Three pieces are stacked on the end of a slider and held by two M4 screws: a plastic cap 12 mm thick, a soft oil-filled block 8 mm thick, and a seal on a steel plate. The soft block shrinks as it gives up its oil, yet the cap must stay tight. One collar goes round each screw.

- Slider: hole 6.1 mm across and 2.5 deep round the M4 thread.
- Cap: hole 6.1 mm where it meets the soft block.
- Soft block: hole 8.6 mm across at its narrow end.
- The seal's plate lies on the outer end, under the screw's head.
- The collar also locates cap and soft block on the slider.
- Screw torque 0.3 N m, about 375 N of pull.
- Quantity: 3,200 a year.

The screw's force has to reach the cap without passing through the soft block. A plain tube down to the slider would spare the block, but it would leave the cap loose if the cap were a little thin. So the collar has a head.

The head is 8.5 across and 8 long. It fills the soft block's thickness and bears on the cap. Its ring of contact is 27.5 mm², so 375 N presses the plastic with 14 MPa. The 6 mm shank passes through the cap and enters the slider by 2, as a hollow dowel. The slider's hole is 2.5 deep, so the shank stays 0.5 off its floor and all the force goes into the cap.

The whole length is 2 + 12 + 8 = 22, and the 4.2 bore clears the screw. It is turned, drilled and parted from free-cutting bar, with a 0.3 chamfer on the shank to find its hole.

CAD program (CadQuery, mm):

```python
"""Collar. A hollow dowel that clocks cap and lubricator. Through its head a seal screw, at 0.3 N m, clamps the cap to the slider and spares the lubricator."""

import cadquery as cq

CAP_T = 12
LUBE_T = 8
COLLAR_D, COLLAR_BORE, COLLAR_SEAT = 6, 4.2, 2
COLLAR_HEAD_D = 8.5
COLLAR_EDGE = 0.3
COLLAR_L = COLLAR_SEAT + CAP_T + LUBE_T


def across(x):
    """The sketch plane across the axis at x, in y and z."""
    return cq.Workplane("YZ", origin=(x, 0, 0))


collar = (
    across(0)
    .circle(COLLAR_D / 2)
    .extrude(COLLAR_L)
    .faces("<X")
    .edges()
    .chamfer(COLLAR_EDGE)
    .union(across(COLLAR_L).circle(COLLAR_HEAD_D / 2).extrude(-LUBE_T))
    .faces(">X")
    .workplane(origin=(COLLAR_L, 0, 0))
    .hole(COLLAR_BORE)
)

result = collar
```
